This plate closes a small quadcopter's body from below: it clamps the four arms and carries the nose cage. Origin at the body's centre, nose toward -y, sizes in mm.

- Arms lie on its top face. Their M3 screws come up through it at (±26.5, -25), (±26, 22.5) and (0, 0).
- The cage stands on its front, with M3 screws at (±12.5, -41.5) and (0, -81.5). The cage's recess round the nose has a 7.4 radius about (0, -78.5) and 3.4 radii about (±13.5, -76).
- Keys must reach M2 screw heads, 3.8 across, at (±10, ±10), and M3 heads, 5.7 across, at (±14, 28). Both sit above this plate.
- The flight camera's back, above y = -55, needs cooling air.

The ground is 5 below the arms, and M3 heads are 1.65 high. Thrust presses an arm's inner end down with up to 140 N. We need 500 a year.

Everything here is a flat outline with holes, so I rout it from phenolic laminate in one set-up. The laminate stands in for woven carbon plate, which our router can't take; only a carbon plate may fly.

At 2.5 mm thick it nearly fills the room: 1.65 mm heads leave 0.85 mm to the ground. Bending under the 140 N is to be tested.

The outline follows the screws. A 7 mm radius round each outer arm screw gives the arm a full-width seat, and a hollow between the ears on each side takes out material that clamps nothing. The nose uses the recess's own centres with radii of 7 and 3 mm, so it has 0.4 mm of play all round.

The rear edge is hollowed too. It passes 3.5 mm from the axes of the screws at (±14, 28), so their 5.7 mm heads are open to a key. The four M2 heads get 4.6 mm holes, and all M3 screws get 3.2 mm.

A 13 × 20 mm window with 4 mm corners lets air up to the camera.

CAD program (build123d, mm):

```python
"""Front bottom plate."""

import math
from build123d import *

FRONT_T = 2.5
EAR = {"front": (26.5, -25), "rear": (26, 22.5)}  # arm screws
EAR_R = 7
M3_CLEAR = 3.2
HEAD_CLEAR = 4.6
MINI_STACK = 20
CAGE_FOOT = (12.5, -41.5)
CAGE_NOSE = (0, -81.5)
CAGE_HALF = 16.5


def belt(circles):
    """A face bounded by arcs (x, y, r) and their tangents, anticlockwise; a negative r is a hollow."""
    def touch(c, a):
        return c[0] + c[2] * math.sin(a), c[1] - c[2] * math.cos(a), 0

    pairs = list(zip(circles, circles[1:] + circles[:1]))
    ways = [math.atan2(b[1] - a[1], b[0] - a[0]) + math.asin((a[2] - b[2]) / math.dist(a[:2], b[:2])) for a, b in pairs]
    edges = []
    for (a, b), came, goes in zip(pairs, ways[-1:] + ways, ways):
        sweep = (goes - came) % math.tau if a[2] > 0 else -((came - goes) % math.tau)
        if a[2]:
            edges.append(Edge.make_three_point_arc(touch(a, came), touch(a, came + sweep / 2), touch(a, goes)))
        edges.append(Edge.make_line(touch(a, goes), touch(b, goes)))
    return Face(Wire(edges))


def across_y(half):
    """An outline from its +x half, given from front to rear."""
    return half + [(-x, y, r) for x, y, r in reversed(half) if x]


def pair(x, y):
    return [(x, y), (-x, y)]


def square(side, y=0):
    return [(sx * side / 2, y + sy * side / 2) for sx, sy in ((1, -1), (1, 1), (-1, 1), (-1, -1))]


ARM_SCREWS = [*pair(*EAR["front"]), *pair(*EAR["rear"]), (0, 0)]
CAGE_SCREWS = [*pair(*CAGE_FOOT), CAGE_NOSE]
EARS = [(*EAR["front"], EAR_R), (47, -2, -22), (*EAR["rear"], EAR_R)]
NOSE = [(0, CAGE_NOSE[1] + 3, 7), (CAGE_HALF - 3, -76, 3)]

with BuildPart() as plate:
    with BuildSketch():
        add(belt(across_y([*NOSE, (CAGE_HALF + 8, -40.2, -8), *EARS, (0, 46, -26)])))  # the hollow at the rear frees the standoff screws
        with Locations(*ARM_SCREWS, *CAGE_SCREWS):
            Circle(M3_CLEAR / 2, mode=Mode.SUBTRACT)
        with Locations(*square(MINI_STACK)):  # the board screws pass here
            Circle(HEAD_CLEAR / 2, mode=Mode.SUBTRACT)
        with Locations((0, -49)):  # air for the camera
            RectangleRounded(13, 20, 4, mode=Mode.SUBTRACT)
    extrude(amount=FRONT_T)

result = plate.part
```
